A propeller blade folds about this part and pulls on it with 5.7 kN at top speed. Heights are from the hub's underside: the hub has a 12 mm bore up to 11 mm, with a recess 16.5 mm across and 2.7 mm deep from below. The blade's 12 mm bronze bush lies from 12 to 25 mm, and a bar above has a 12 mm socket from 28.3 mm to its floor at 31.7 mm. An M6 screw passes through that floor, reaches 11.6 mm below it and must clamp the bar to this part, while the blade stays free to turn by hand. Water and spray chemicals reach it; 40,000 are needed a year.

Hub and bar each take about half the pull. The bending moment at the blade's middle is 2.85 kN × (11.75 − 3.25) mm = 24 N m. Across an 11.95 mm journal with an M6 thread inside, that makes about 155 MPa. A bare M6 screw would see over 1,100 MPa.

Stainless 420 resists the wash water and can be hardened for the bush to run on. I turn the sleeve from bar, harden it and grind it.

The lower seat is 12.03 mm across and presses into the hub. Above it the journal drops to 11.95 mm, so the bush turns and the bar slips on. A 16 × 2.5 mm head bears up against the hub's recess. The sleeve is 31.5 mm long, so its end meets the socket's floor and the screw clamps metal to metal without pinching the blade. The thread is 13 mm deep for the 11.6 mm of screw.

The part in build123d (millimetres):

```python
"""Pivot sleeve. Carries the blade's pull in double shear; the pivot screw clamps the upper bar on its end. The origin is on the head's upper face, 2.7 mm above the hub's underside."""

import math
from build123d import *

SLEEVE_PRESS = 0.03
SLEEVE_THREAD = 13
HUB_T = 11
WASHER_T = 1
ROOT_T = 13
SLEEVE_D = 12
SLEEVE_HEAD_D = 16
SLEEVE_HEAD_T = 2.5
RUNNING = 0.05
ROOT_PLAY = 0.3
SLEEVE_SEAT = SLEEVE_HEAD_T + 0.2
BAR_Z = HUB_T + ROOT_T + 2 * WASHER_T + ROOT_PLAY
BAR_SOCKET = 5.4
SLEEVE_L = BAR_Z + BAR_SOCKET - SLEEVE_SEAT + SLEEVE_HEAD_T


def outline(points, plane=Plane.XY, radius=0):
    """A closed sketch through points; a third number, or radius, rounds a corner."""
    if sum(a[0] * b[1] - a[1] * b[0] for a, b in zip(points, points[1:] + points[:1])) < 0:
        points = points[::-1]
    corners, ends, edges = [Vector(*p[:2]) for p in points], [], []
    for k, (p, corner) in enumerate(zip(points, corners)):
        r = p[2] if len(p) > 2 else radius
        back, on = (corners[k - 1] - corner).normalized(), (corners[(k + 1) % len(points)] - corner).normalized()
        half = math.radians(back.get_angle(on)) / 2
        ends.append((corner + back * (r / math.tan(half)), corner + (back + on).normalized() * (r / math.sin(half) - r) if r else None, corner + on * (r / math.tan(half))))
    for (start, middle, end), following in zip(ends, ends[1:] + ends[:1]):
        if middle is not None:
            edges.append(Edge.make_three_point_arc(start, middle, end))
        edges.append(Edge.make_line(end, following[0]))
    return plane * Face(Wire(edges))


def turned(points):
    """A solid of revolution about Z from radius and height."""
    with BuildPart() as part:
        revolve(outline(points, Plane.XZ), Axis.Z)
    return part.part


def sleeve_profile():
    head, seat, journal = SLEEVE_HEAD_D / 2, (SLEEVE_D + SLEEVE_PRESS) / 2, (SLEEVE_D - RUNNING) / 2
    top, neck = SLEEVE_L - SLEEVE_HEAD_T, HUB_T - SLEEVE_HEAD_T - 1
    return [(journal - 0.5, top), (journal, top - 0.5), (journal, neck + 0.5), (seat, neck), (seat, 0), (head, 0), (head, -SLEEVE_HEAD_T)]


top = SLEEVE_L - SLEEVE_HEAD_T

result = turned([*sleeve_profile(), (2.5, -SLEEVE_HEAD_T), (2.5, top - SLEEVE_THREAD), (3, top - SLEEVE_THREAD), (3, top)])
```
